Deck of a wafer aligner. Datum: plate centre, z 0 on posts, deck at z 12; (x,y), mm.

From below: M5 studs 7 long at (±25,-36.5), (±56,36.5). Spindle unit at (60,-16): spigot ø33.97x5.4, cap ø33.6 to z 8, turning stem ø20 through, flange 53 square against z 0, four M3 at radius 30, 45°. Sensor board: M3 at (-63.5,15), (-6,-21.5), (23,14); 3 mm dowels at (-63.5,3), (22,-21.5); sensors 42x10.4x4.2 along x at (1,-5), (-11.5,9.5), (-42.5,-16), 28.7 active, under 42x12x1 glass.

On top: light house, M4 at (-75,-28), (-75,13), dowels at (-75,-19.5), (-75,4.5), plug 14.5x5.1 passing between; 200 N at x 19.5.

Edges: 1.5 mm covers round 182.7x88 to z 8.65, front right corner free 4x8; M2.5 at z 5.3: front x -72.5, 1, 71; rear -71, -1, 72.5; left y 23.7, 31.3; right -30. Connector plate at x -87.5, y<20.5: M3 at y -26, 12, z 3.8.

Air enters round the stem, towards (59,6.5). 300 yearly.

One milled 6061 plate holds spindle, sensors and light house, so their places relative to each other come from the machine and not from assembly.

A 34 mm bore, 9 deep, centres the spindle's spigot and leaves a 3 mm deck with a 22 mm hole: 1 mm of air gap round the stem. A 12 mm wide channel leads that air from the bore towards the fan.

Pockets 10 deep take the sensors and their glasses. The 2 mm of deck left above has slots of 32 x 3 mm, longer than the 28.7 mm of active pixels. The board bears on the lands beside the pockets.

The upper 3.2 mm is a lip of 186 x 91 that covers the sheet edges, chamfered 1.2 for hands. An 8 x 18 slot passes the light house's plug.

Bore, board dowels and pockets are cut from below; deck, slots and light-house dowels from above. Edge threads are drilled in a jig. It is anodised with threads masked.

The part in build123d (millimetres):

```python
"""Top plate."""

import math
from build123d import *

HIGH = (Align.CENTER, Align.CENTER, Align.MAX)
PITCH = {2: 0.4, 2.5: 0.45, 3: 0.5, 4: 0.7, 5: 0.8}  # metric coarse threads
CLEAR = {2: 2.4, 2.5: 2.9, 3: 3.4, 4: 4.5, 5: 5.5}  # clearance holes
SHEET, BEND_R = 1.5, 1.5
LEAD = 0.4  # lead-in chamfer of seats and spigots
DOWEL_TIGHT = 2.97
DOWEL_SLIP = 3.03
DOWEL_DRILL = 2.8
BOARD_DOWEL_DEPTH = 7


def ring(r, count, start=0, x=0, y=0):
    return [(x + r * math.cos(a), y + r * math.sin(a)) for a in (math.radians(start + k * 360 / count) for k in range(count))]


def rect(x0, x1, y0, y1, r):
    """An outline: corners (x, y, radius), anticlockwise."""
    return [(x0, y0, r), (x1, y0, r), (x1, y1, r), (x0, y1, r)]


def centred(length, width, r, x=0, y=0):
    return rect(x - length / 2, x + length / 2, y - width / 2, y + width / 2, r)


BASE_T = 4
CASE_L, CASE_W, CASE_R, DECK_Z = 186, 91, SHEET + BEND_R, 145
COVER_GAP = 0.15  # room for the brake's and the laser's scatter, at each end and edge of a cover
CORE_L, CORE_W, CORE_R = CASE_L - 2 * (SHEET + COVER_GAP), CASE_W - 2 * SHEET, 2  # what the covers lie against
LIP_T, LIP_EDGE = 3.2, 1.2
SEAM_Y = 27.5
SEAM_SCREW = 3.8
FAR_SCREW_Y = -30
LEG_SCREWS = {"main": [(-1, SEAM_Y - SEAM_SCREW)], "rear": [(-1, -FAR_SCREW_Y), (1, -SEAM_Y - SEAM_SCREW)]}
SWING_ROOM = (4, 8)
COVER_SCREW_X, COVER_SCREW_Z = (-72.5, 1, 71), (13.5, 138.3)
COVER_THREAD = 5.2
PANEL_X = -89.5
PANEL_T = 2
PANEL_SCREW_Y, PANEL_SCREW_Z, PANEL_THREAD = (-26, 12), (13, 136.8), 7
NOTCH_Y = 20.5
SWING_X, SWING_Y = CORE_L / 2 - SWING_ROOM[0], SWING_ROOM[1] - CORE_W / 2
CORE_OUTLINE = [(PANEL_X + PANEL_T, -CORE_W / 2, CORE_R), (SWING_X, -CORE_W / 2, 0.5), (SWING_X, SWING_Y, 3.2), (CORE_L / 2, SWING_Y, 0.5), (CORE_L / 2, CORE_W / 2, CORE_R),
                (-CORE_L / 2, CORE_W / 2, CORE_R), (-CORE_L / 2, NOTCH_Y, 0.5), (PANEL_X + PANEL_T, NOTCH_Y, 3.2)]  # of the plate under its lip
POSTS = [(-25, -36.5), (25, -36.5), (56, 36.5), (-56, 36.5)]
POST_STUD = 7
AXIS = (60, -16)
STEM_HOLE = 22
CCDS = [(1, -5), (-11.5, 9.5), (-42.5, AXIS[1])]
SLOTS = [centred(32, 3, 1.1, *at) for at in (*CCDS[:2], (-44, AXIS[1]))]
TOP_T = 12
TOP_Z = DECK_Z - TOP_T
STUD_THREAD = POST_STUD + 1.3
PILOT_D, TOP_POCKET_DEPTH = 34, 9
TOP_RELIEFS = [rect(34, 80, 13, 28, 5.5), rect(AXIS[0] - 6, AXIS[0] + 6, AXIS[1], 26, 5.5)]  # the last leads air from the stem's gap to the fan
SENSOR_POCKETS, SENSOR_POCKET_DEPTH = [rect(-65.5, -12, -29, -5, 5.5), rect(-59, 17, -14, 22, 5.5), rect(5, 30, -14, 6, 5.5)], 10
SENSOR_SCREWS, SENSOR_DOWELS = [(-63.5, 15), (-6, -21.5), (23, 14)], [(-63.5, 3), (22, -21.5)]
HEAD_AT = (-30, -7.5)
WIRE_AT = (-75, HEAD_AT[1])
WIRE_SLOT = centred(8, 18, 3.2, *WIRE_AT)  # passes the light board's lead with its plug on
HEAD_SCREWS = [(WIRE_AT[0], WIRE_AT[1] + k * 20.5) for k in (-1, 1)]
HEAD_DOWELS = [(WIRE_AT[0], WIRE_AT[1] + k * 12) for k in (-1, 1)]
FLANGE_SCREW_R = 30
FLANGE_THREAD = 7.5


def outline(corners):
    """A face from corners (x, y, radius)."""
    with BuildSketch() as sketch:
        Polygon(*[c[:2] for c in corners], align=None)
        for x, y, r in corners:
            if r:
                fillet(sketch.vertices().sort_by_distance((x, y, 0))[0], r)
    return sketch.sketch


def prism(corners, z, amount, mode=Mode.ADD, plane=Plane.XY):
    extrude(plane.offset(z) * outline(corners), amount, dir=plane.z_dir, mode=mode)


def under(z, points):
    return Locations(*[Location((x, y, z), (180, 0, 0)) for x, y in points])


def drilled(d, depth):
    Cylinder(d / 2, depth, align=HIGH, mode=Mode.SUBTRACT)


def core_depth(d, depth):
    """How deep the tap drill goes for a blind thread."""
    return round(depth + 1.7 * PITCH[d], 1)


def tapped(d, depth):
    drilled(d, depth)
    drilled(d - PITCH[d], core_depth(d, depth))


def reamed(d, depth):
    """A blind hole for a dowel."""
    drilled(d, depth)
    drilled(DOWEL_DRILL, depth + 1)


def mouth(d, size):
    Cone(d / 2, d / 2 + size, size, align=HIGH, mode=Mode.SUBTRACT)


def facing(point, normal):
    return Location(Plane(point, z_dir=normal))


def cover_holes(cover, z, inset=0, end_gap=0):
    """Place and outward direction of one cover's screws at height z."""
    x, y = CASE_L / 2 - inset - end_gap, CASE_W / 2 - inset
    return [((sx, -y, z), (0, -1, 0)) for sx in COVER_SCREW_X] + [((end * x, sy, z), (end, 0, 0)) for end, sy in LEG_SCREWS[cover]]


def case_holes(z, inset=0, end_gap=0):
    """The same for both covers: the rear one is turned half round."""
    return [((s * p[0], s * p[1], z), (s * n[0], s * n[1], 0)) for cover, s in (("main", 1), ("rear", -1)) for p, n in cover_holes(cover, z, inset, end_gap)]


def panel_holes(z):
    """Place and outward direction of the connector plate's screws in the edge of a plate."""
    return [((PANEL_X + PANEL_T, y, z), (-1, 0, 0)) for y in PANEL_SCREW_Y]


def edge_threads(cover_z, panel_z):
    for d, depth, holes in ((2.5, COVER_THREAD, case_holes(cover_z, SHEET, COVER_GAP)), (3, PANEL_THREAD, panel_holes(panel_z))):
        with Locations(*[facing(*hole) for hole in holes]):
            tapped(d, depth)
            mouth(d, LEAD)


FLOOR_EDGE_Z, TOP_EDGE_Z = ((cover - z, panel - z) for cover, panel, z in zip(COVER_SCREW_Z, PANEL_SCREW_Z, (BASE_T, TOP_Z)))  # heights of edge threads above a plate's underside; this plate takes TOP_EDGE_Z

with BuildPart() as part:
    prism(centred(CASE_L, CASE_W, CASE_R), TOP_T, -LIP_T)
    chamfer(part.edges().group_by(Axis.Z)[-1], LIP_EDGE)
    prism(CORE_OUTLINE, 0, TOP_T - LIP_T)
    prism(WIRE_SLOT, 0, TOP_T, Mode.SUBTRACT)
    chamfer(part.edges(Select.LAST).group_by(Axis.Z)[0], LEAD)
    for relief in TOP_RELIEFS:
        prism(relief, 0, TOP_POCKET_DEPTH, Mode.SUBTRACT)
    for pocket in SENSOR_POCKETS:
        prism(pocket, 0, SENSOR_POCKET_DEPTH, Mode.SUBTRACT)
    for slot in SLOTS:
        prism(slot, 0, TOP_T, Mode.SUBTRACT)
    for d, places in ((STEM_HOLE, [AXIS]), (CLEAR[4], HEAD_SCREWS), (DOWEL_SLIP, HEAD_DOWELS)):
        with under(0, places):
            drilled(d, TOP_T)
    with under(0, [AXIS]):
        drilled(PILOT_D, TOP_POCKET_DEPTH)
        mouth(PILOT_D, LEAD)
    with under(0, SENSOR_DOWELS):
        reamed(DOWEL_TIGHT, BOARD_DOWEL_DEPTH)
    with under(0, POSTS):
        tapped(5, STUD_THREAD)
    with under(0, ring(FLANGE_SCREW_R, 4, 45, *AXIS) + SENSOR_SCREWS):
        tapped(3, FLANGE_THREAD)
    edge_threads(*TOP_EDGE_Z)

result = part.part
```
